In a weighing cell a coil hangs in the ring-shaped gap of a magnet pot. The pot's mouth needs covering, to keep chips and dust out of the gap and to hold back stray field. Two of these pieces do it on each cell, 8,000 a year.

Datum: the pot's axis and the plane of its mouth.

- Pot: 48 mm outside, 36 mm bore. Two M3 screws come from above at x = ±21 and also hold the pot down.
- Pole inside it: 27 mm across, 4 mm below the mouth.
- Coil: 34.8 mm across, its top 1.3 mm below the mouth, moving 0.4 mm up or down. Two fine wires lie across its top, 0.7 mm below the mouth, and rise through the mouth beside its 8 mm hub, within 6 mm of the axis.
- Lever: runs along y over the hub, 2.5 mm above the mouth.

The gap must stay open for centring shims until coil and lever are screwed together, so covering comes last.

Because the lever is already in place, a whole ring can't be dropped over the hub. Each piece is therefore half a ring and slides in from the side, under the lever. The halves stop 0.2 mm apart, so they can't jam against each other before the screws go in.

At 1.5 mm thick, the cover leaves 1 mm below the lever and doesn't reach down toward the coil, whose wires keep 0.3 mm at the top of their travel. The outside matches the pot at 48 mm. The bore is 26 mm, just less than the 27 mm pole, so the gap is covered, but for the 0.2 mm slit, while hub and wires have ample room. One 3.4 mm hole takes the pot's own screw.

Mild steel, DC01, screens the stray field. It also draws off a little of the gap's field, to be measured. The shape is flat, so it is laser-cut, then tumbled to remove burrs and nickel-plated against rust.

The part in FreeCAD (millimetres):

```python
"""Magnet cover. One of two halves, which slide in under the lever once the coil is centred."""

import math

import FreeCAD as App
import Part
from FreeCAD import Vector

POT_D = 48
POT_SCREW_X = 21
COVER_T = 1.5
COVER_BORE = 26
COVER_SPLIT = 0.2


def half_ring(outside, bore, height, x):
    ro, ri = outside / 2, bore / 2
    yo = math.sqrt(ro**2 - x**2)
    yi = math.sqrt(ri**2 - x**2)
    profile = Part.Wire([
        Part.Arc(Vector(x, -yo, 0), Vector(ro, 0, 0), Vector(x, yo, 0)).toShape(),
        Part.LineSegment(Vector(x, yo, 0), Vector(x, yi, 0)).toShape(),
        Part.Arc(Vector(x, yi, 0), Vector(ri, 0, 0), Vector(x, -yi, 0)).toShape(),
        Part.LineSegment(Vector(x, -yi, 0), Vector(x, -yo, 0)).toShape(),
    ])
    return Part.Face(profile).extrude(Vector(0, 0, height))


cover = half_ring(POT_D, COVER_BORE, COVER_T, COVER_SPLIT / 2)
cover = cover.cut(Part.makeCylinder(1.7, COVER_T + 2, Vector(POT_SCREW_X, 0, -1)))

result = cover
Part.show(result)
```
